- Planet gear in the fast stage of a wheel reducer; three in each unit, 900 a year.
- Sun: module 1, 17 teeth, 20°, on an axis 25.5 mm away.
- Fixed ring: 85 internal teeth, same axis as the sun.
- Pin: hardened, 8 mm, with 12.2 mm between the carrier's face and the pin's head. Bearing and end washers must fit in that length.
- The pin's head is 13 mm across.
- Speed on the pin: 1,250 rpm.
- Worst torque on the sun: 8 Nm, shared by three planets.
- Semi-fluid grease, closed case.

Half the difference between 85 and 17 gives 34 teeth, 36 mm over the tips.

The pin is already hardened, so a drawn needle cup of 8 × 12 × 10 mm can run straight on it. A 1 mm thrust washer at each end and 0.1 mm play per side use up the 12.2 mm, which makes the gear 10 mm wide.

Each mesh carries 8 / 0.0085 / 3 = 314 N, or 31 N per millimetre of width. Every tooth is loaded on both flanks, by sun and ring, so I choose 16MnCr5, case hardened after hobbing. Blanks are turned and parted from bar.

The bore is ground to 11.97 mm to grip the cup, and the faces are ground because they run on the washers. From bore to tooth root there is nearly 10 mm of metal, so pressing in the cup hardly moves the teeth.

The model, in build123d:

```python
"""First planet."""

import math
from collections import namedtuple
from build123d import *

TIGHT = 0.03  # interference of a press fit
Gear = namedtuple("Gear", "module teeth backlash")


def polar(radius, angle):
    return radius * math.cos(math.radians(angle)), radius * math.sin(math.radians(angle))


def tip_d(gear):
    return gear.module * (gear.teeth + 2)


PLANET_1 = Gear(1, 34, 0.06)
PLANET_1_W = 10
PLANET_1_BORE = 12
FIRST_PLANET = [(PLANET_1_BORE - TIGHT, 0, 0.3), (tip_d(PLANET_1), 0), (tip_d(PLANET_1), PLANET_1_W), (PLANET_1_BORE - TIGHT, PLANET_1_W, 0.3)]


def half_section(section):
    with BuildSketch(Plane.XZ) as sketch:
        Polygon(*[(d / 2, z) for d, z, *_ in section], align=None)
        for d, z, edge in (point for point in section if len(point) == 3):
            corner = sketch.vertices().sort_by_distance((d / 2, z))[0]
            if edge > 0:
                chamfer(corner, edge)
            else:
                fillet(corner, -edge)
    return sketch.sketch


def flank(gear, internal=False):
    """(radius, half the tooth's angle) from root to tip. An internal gear's gap is such a tooth."""
    pitch_r = gear.module * gear.teeth / 2
    base_r = pitch_r * math.cos(math.radians(20))
    low, high = (pitch_r - 1.1 * gear.module, pitch_r + 1.25 * gear.module) if internal else (pitch_r - 1.25 * gear.module, pitch_r + 1.05 * gear.module)
    thickness = math.pi * gear.module / 2 + (gear.backlash if internal else -gear.backlash)
    involute = lambda r: math.sqrt(max((r / base_r) ** 2 - 1, 0)) - math.acos(min(base_r / r, 1))
    start = max(low, base_r)
    radii = [low] * (low < start) + [start + (high - start) * k / 4 for k in range(5)]
    return [(r, math.degrees(thickness / 2 / pitch_r + involute(pitch_r) - involute(r))) for r in radii]


def gear_outline(gear, internal=False):
    """Involute teeth of 20 degrees, the first on the x axis."""
    side, step = flank(gear, internal), 360 / gear.teeth
    root, curve = side[0], side[-5:]
    with BuildLine() as tooth:
        for hand in (-1, 1):
            Spline(*[polar(r, hand * a) for r, a in curve])
            if root != curve[0]:
                Line(polar(root[0], hand * root[1]), polar(curve[0][0], hand * curve[0][1]))
        Line(polar(curve[-1][0], -curve[-1][1]), polar(*curve[-1]))
        ThreePointArc(polar(*root), polar(root[0], step / 2), polar(root[0], step - root[1]))
    with BuildSketch() as sketch:
        make_face([edge.rotate(Axis.Z, k * step) for k in range(gear.teeth) for edge in tooth.edges()])
    return sketch.sketch


def tooth_gaps(gear, z):
    """What the hob takes from a blank."""
    with BuildSketch(Plane.XY.offset(z)) as sketch:
        Circle(tip_d(gear) / 2 + gear.module)
        add(gear_outline(gear), mode=Mode.SUBTRACT)
    return sketch.sketch


with BuildPart() as planet:
    revolve(half_section(FIRST_PLANET), Axis.Z)
    extrude(tooth_gaps(PLANET_1, 0), PLANET_1_W, mode=Mode.SUBTRACT)

result = planet.part
```
